- Locks one end of a pivot pin in its fork, so that the pin neither turns nor knocks there. It must let go again for service.
- Datum: the fork's outer face; depths run inward.
- The fork's bore is 40 mm across and at least 20 mm long.
- The pin is 39.92 mm across up to 20 mm deep. From there it narrows toward its end, 2 mm deep, at 12° a side.
- A flat cap, 54 mm across, is drawn toward the pin by a central M12 bolt with up to 63 kN.
- Should still tighten after the bore has worn by 0.3 mm.
- Shock loads from a breaker; grit and water.
- 3,600 a year.

The space between a straight bore and a coned pin calls for a wedge: a ring that is straight outside and has the same 12° cone inside. A 2 mm slit through one side lets it open until it grips both.

It is 18 mm long and stands 0.8 mm proud of the fork, so the cap meets the sleeve before the fork. Driving in that 0.8 mm widens it by 2 x 0.8 x tan 12° = 0.34 mm, which covers the wear asked for.

Wedged on both faces, it may stick once the bolt is out; a blow on the pin's end then frees it.

The wall runs from 4.5 mm at the cap to 0.6 mm at the inner edge. That thin edge under 63 kN needs a strong steel, so the sleeve is turned from hardened and tempered 42CrMo4 tube. Outside and cone are cut in one chucking, to run true to each other.

The model, in build123d:

```python
"""Taper sleeve 40. The fork's outer face lies on z = 0, and z points out of the fork, against the brief's depths; the sleeve stands proud of it, so that it can be drawn up further."""

from math import acos, radians, sin, tan
from build123d import *

BIG_PIN = 40
PLAY = 0.08
TAPER = 12
TAPER_L = 20
SLEEVE_L = 18
SLEEVE_PROUD = 0.8
SLIT = 2


def outline(*corners):
    """A flat face through corners (u, v), or (u, v, radius) where they are rounded."""
    points, runs = [Vector(*c[:2]) for c in corners], []
    for k, corner in enumerate(corners):
        here = points[k]
        back, on = (points[k - 1] - here).normalized(), (points[(k + 1) % len(points)] - here).normalized()
        if len(corner) == 2:
            runs.append([here])
            continue
        half = acos(back.dot(on)) / 2
        leg, sag = corner[2] / tan(half), corner[2] / sin(half) - corner[2]
        runs.append([here + back * leg, here + (back + on).normalized() * sag, here + on * leg])
    return closed(runs)


def closed(runs):
    """The face inside corner points and three-point arcs, joined by straight lines."""
    edges = []
    for run, following in zip(runs, runs[1:] + runs[:1]):
        if len(run) == 3:
            edges.append(Edge.make_three_point_arc(*run))
        if (run[-1] - following[0]).length > 1e-5:
            edges.append(Edge.make_line(run[-1], following[0]))
    face = Face(Wire(edges))
    return face if face.normal_at().Z > 0 else -face


def upward(face, z0, z1, mode=Mode.ADD, taper=0):
    """Extrudes a plan (x, y) from z0 to z1."""
    return extrude(Plane.XY.offset(z0) * face, z1 - z0, taper=taper, mode=mode)


def spun(*profile, mode=Mode.ADD, at=Location()):
    """Revolves a profile (radius, z) about z."""
    return revolve(at * (Plane.XZ * outline(*profile)), Axis.Z.located(at), mode=mode)


def oblong(u0, u1, v0, v1, radius=0):
    return outline(*[(u, v, radius) if radius else (u, v) for u, v in ((u0, v0), (u1, v0), (u1, v1), (u0, v1))])


def block(xs, ys, zs, radius=0, mode=Mode.ADD):
    return upward(oblong(*xs, *ys, radius), *zs, mode=mode)


def taper_radius(d, depth):
    """Of an expanding pin's cone, so deep inside the face of its fork."""
    return (d - PLAY) / 2 - (TAPER_L - depth) * tan(radians(TAPER))


d = BIG_PIN
slit = True

ends = (SLEEVE_PROUD - SLEEVE_L, SLEEVE_PROUD)
with BuildPart() as ring:
    spun(*[(d / 2, z) for z in ends], *[(taper_radius(d, -z), z) for z in ends[::-1]])
    if slit:
        block((-SLIT / 2, SLIT / 2), (0, d), ends, mode=Mode.SUBTRACT)

result = ring.part
```
